A winch lays 1 mm line on its drum in a single layer. A screw turns as fast as the drum and moves the line's guide. Distances run along its axis from the middle of the winch.

- The guide is an acetal nut, 15 mm long. Its middle travels from +31 to -30 mm, one line width a turn.
- Two flanged bearings, 6 mm bore, have their inner faces at -38.9 and +38.9 mm. Their inner rings end at 8.2 mm diameter.
- The frame's outer face is at -48 mm.
- A gear with a 6 mm bore sits from +53 to +67 mm, held by an M3 set screw at +63.
- The line always pushes the screw toward the minus end, with 76 N.
- Up to 131 rpm, outdoors, unlubricated. Radius at most 8 mm.
- 20 a year.

One line width a turn means a 1 mm pitch, so the thread is M10 x 1. It runs from -38.9 to +38.7 mm, since the nut's ends reach -37.5 and +38.5 mm. Stainless 303 turns well, and runs dry against acetal without rusting.

The thrust has one direction, so one end locates the screw. There the journal is 6.004 mm, a press fit in its bearing, and the thread's end is the shoulder. A 1 mm chamfer brings that shoulder down to 8 mm diameter, so it touches only the inner ring.

The other journal is 5.99 mm and slides in its bearing. The thread stops 0.2 mm short of it, so the two bearings are never squeezed. This journal runs on to +67 mm for the gear, with an 8 mm long flat under the set screw.

CAD program (FreeCAD, mm):

```python
"""Lead screw. M10 x 1, so that the slider moves by the line's width for each turn of the drum."""

import FreeCAD as App
import Part
from FreeCAD import Vector


FRAME_IN, FRAME_T = 40, 8
FRAME_OUT = FRAME_IN + FRAME_T
GEAR_Y = 53
GEAR_FACE = 6
GEAR_LENGTH = 14
WIND_FLANGE, END_FLOAT = 1.1, 0.2  # the line holds the lead screw against its near bearing; the far journal slides
SCREW_ENDS = (WIND_FLANGE - FRAME_IN, FRAME_IN - WIND_FLANGE - END_FLOAT)


def turned(points):
    """Revolves a half section of (radius, z) about z."""
    section = [Vector(r, 0, z) for r, z in points]
    face = Part.Face(Part.makePolygon(section + section[:1]))
    return face.revolve(Vector(0, 0, 0), Vector(0, 0, 1), 360)


def block(xs, ys, zs):
    return Part.makeBox(xs[1] - xs[0], ys[1] - ys[0], zs[1] - zs[0], Vector(xs[0], ys[0], zs[0]))


def gear_flat():
    return block((2.5, 4), (-4, 4), (GEAR_Y + GEAR_FACE, GEAR_Y + GEAR_LENGTH))


(near, far), end, seat, journal = SCREW_ENDS, GEAR_Y + GEAR_LENGTH, 3.002, 2.995  # 6 k5 and 6 g6
screw = turned([
    (0, -FRAME_OUT),
    (seat - 0.4, -FRAME_OUT), (seat, -FRAME_OUT + 0.4),
    (seat, near),
    (5 - 1, near), (5, near + 1),
    (5, far - 1), (5 - 1, far),
    (journal, far),
    (journal, end - 0.4), (journal - 0.4, end),
    (0, end),
])
screw = screw.cut(gear_flat())

result = screw
Part.show(result)
```
